This corner piece joins a spraying drone's rear cross beam to a side rail, a landing leg and the fork of a folding arm. Take the beam's axis as datum, y rearward and z up. The 60 mm square beam and the fork bear on opposite faces 30 mm apart. Four M8 screws on a 44 mm square pass from fork to beam, two 8 mm dowels from the fork enter 11 mm at y 0, z ±22, and cables need a 28 mm way through the centre. The rail, a 30 x 60 x 2 box, starts 44 mm from the datum and rises forward at 16 degrees; its M6 screw holes lie 12 and 42 mm from its end, 19 mm either side of its axis. A vertical 25 mm leg tube is centred at y -24, with its top at z -32 and an M5 cross bolt at z -52. The arm bends the joint with 350 N m and twists it about the beam with 230 N m. It works outdoors; 600 a year.

Every interface lies in or across one 30 mm thickness, so the node is a flat profile milled from 6061-T6 plate and cross-drilled in a jig. The M8 holes are plain 9 mm, which lets the screws clamp fork, node and beam as one stack.

The dowels take the twist: 230 N m over 44 mm is 5.2 kN each, or 59 MPa on 8 x 11 mm. Their holes are 8.05, so the fork slides on.

A tongue of 25.7 x 55.7 mm enters the rail with 0.3 mm play and runs 70 mm in. Eight M6 screws, four from each side, share the twist at about 1.2 kN each. A 20 mm bore lightens the tongue and leaves 2.85 mm beside it.

The leg's socket is bored 25.3 and 34 deep in a boss 36 mm long. Its side walls are only 2.35 mm, because the node may not be thicker than the rail. That is the place to watch after hard landings.

The part in build123d (millimetres):

```python
"""Rear node."""

import math
from build123d import *

CLEARANCE = {3: 3.4, 4: 4.5, 5: 5.5, 6: 6.6, 8: 9}
PITCH = {3: 0.5, 4: 0.7, 5: 0.8, 6: 1, 8: 1.25}
BEAM_Y = {"front": -255, "rear": 410}
BEAM_Z = {"front": 95, "rear": -95}
BEAM = 60
BEAM_HALF = 152
PORT_PITCH = 44
HARNESS_BORE = 28
RAIL_W, RAIL_H, RAIL_WALL, RAIL_START = 30, 60, 2, 44
RAIL_X = BEAM_HALF + RAIL_W / 2
RAIL_RUN, RAIL_FALL = BEAM_Y["rear"] - BEAM_Y["front"], BEAM_Z["front"] - BEAM_Z["rear"]
RAIL_SLOPE = math.degrees(math.atan2(RAIL_FALL, RAIL_RUN))
TONGUE, TONGUE_PLAY, TONGUE_SCREWS = 70, 0.3, ((12, 19), (12, -19), (42, 19), (42, -19))
TONGUE_BORE = 20
LEG_BOSS_Y = {"front": -28, "rear": -24}  # from the beam's middle
LEG_BOSS_W, LEG_BOSS_DROP, LEG_DEPTH, LEG_BOLT = 36, 66, 34, 14
DOWEL_D = 8
SKID_D = 25
ANTENNA_X = 159
ANTENNA_Y = -222
WHIP_ALONG = 58
X, Y, Z = Vector(1, 0, 0), Vector(0, 1, 0), Vector(0, 0, 1)
CUT = Mode.SUBTRACT
SIDES = (1, -1)


def spot(place, *point):
    """Where a point of a placed piece lies."""
    return (place * Pos(Vector(*point))).position


def heading(place, way):
    return spot(place, way) - place.position


def mirrored(half):
    return [*half, *((-p[0], *p[1:]) for p in reversed(half) if p[0])]


def outline(corners):
    """A sketch through corners (x, y) or (x, y, radius)."""
    area = sum(a[0] * b[1] - a[1] * b[0] for a, b in zip(corners, [*corners[1:], corners[0]]))
    with BuildSketch(mode=Mode.PRIVATE) as sketch:
        Polygon(*[tuple(p[:2]) for p in (corners if area > 0 else corners[::-1])], align=None)
        for p in corners:
            if len(p) > 2 and p[2]:
                fillet(sketch.vertices().sort_by_distance((p[0], p[1], 0))[0], p[2])
    return sketch.sketch


def prism(plane, corners, start, end, mode=Mode.ADD):
    extrude(plane.offset(start) * outline(corners), end - start, dir=plane.z_dir, mode=mode)


def span(size, middle=0):
    return middle - size / 2, middle + size / 2


def rods(points, way, d, length, mode=Mode.ADD):
    add([Solid.make_cylinder(d / 2, length, Plane(Vector(p), z_dir=way)) for p in points], mode=mode)


def holes(points, way, d, depth):
    rods(points, way, d, depth, CUT)


def blind_threads(points, way, d, depth):
    """Tapped holes, drilled three pitches deeper than the thread."""
    holes(points, way, d, depth)
    holes(points, way, round(d - PITCH[d] + 0.01, 1), depth + 3 * PITCH[d])


BEAM_PORTS = [(y, z) for y in span(PORT_PITCH) for z in span(PORT_PITCH)]
DOWELS = [(0, z) for z in span(PORT_PITCH)]


def tongue(end):
    """The rail's end, seen from the middle of a beam: y runs into the rail."""
    return Rot(-RAIL_SLOPE + (180 if end == "rear" else 0), 0, 0) * Pos(0, RAIL_START, 0)


POST_HOLES = mirrored([(RAIL_X - ANTENNA_X, ANTENNA_Y - BEAM_Y["front"], BEAM / 2)])


def node_profile(end):
    half, high, boss = BEAM / 2, RAIL_H / 2 - RAIL_WALL - TONGUE_PLAY / 2, span(LEG_BOSS_W, LEG_BOSS_Y[end])

    def edge(along, across, radius=0):
        return (*tuple(spot(tongue(end), 0, along, across))[1:], radius)

    if end == "front":
        return [(-half, half, 4), (40, half, 3), edge(-7, high, 6.5), edge(TONGUE, high, 3), edge(TONGUE, -high, 3), edge(-46, -high, 6.5),
                (boss[1], -LEG_BOSS_DROP, 2), (boss[0], -LEG_BOSS_DROP, 2), (boss[0], -half, 8), (-half, -14, 8)]
    return [(half, half, 4), (half, -half, 4), (boss[1], -half, 6.5), (boss[1], -LEG_BOSS_DROP, 2), (boss[0], -LEG_BOSS_DROP, 2), (boss[0], -half, 8), edge(-10, high, 6.5),
            edge(TONGUE, high, 3), edge(TONGUE, -high, 3), edge(-32.2, -high, 10)]


end = "rear"

thick = RAIL_W / 2 - RAIL_WALL - TONGUE_PLAY / 2
with BuildPart() as part:
    prism(Plane.YZ, node_profile(end), *span(RAIL_W))
    for hand in SIDES:
        with Locations(tongue(end) * Pos(hand * (thick + 5), TONGUE, 0)):
            Box(10, 2 * TONGUE, 2 * RAIL_H, mode=CUT)
    holes([(RAIL_W / 2, 0, 0)], -X, HARNESS_BORE, RAIL_W)
    holes([(RAIL_W / 2, y, z) for y, z in BEAM_PORTS], -X, CLEARANCE[8], RAIL_W)
    holes([(RAIL_W / 2, y, z) for y, z in DOWELS], -X, DOWEL_D + 0.05, RAIL_W)
    holes([spot(tongue(end), RAIL_W / 2, along, z) for along, z in TONGUE_SCREWS], -X, 6, RAIL_W)
    holes([(0, 0, 0)], heading(tongue(end), Y), TONGUE_BORE, RAIL_START + TONGUE)  # lightens the tongue
    holes([(0, LEG_BOSS_Y[end], -LEG_BOSS_DROP)], Z, SKID_D + 0.3, LEG_DEPTH)
    holes([(RAIL_W / 2, LEG_BOSS_Y[end], LEG_BOLT - LEG_BOSS_DROP)], -X, CLEARANCE[5], RAIL_W)
    if end == "front":
        holes([spot(tongue(end), 0, WHIP_ALONG, 0)], heading(tongue(end), -Z), 6, RAIL_H)
        blind_threads(POST_HOLES, -Z, 6, 11)

result = part.part
```
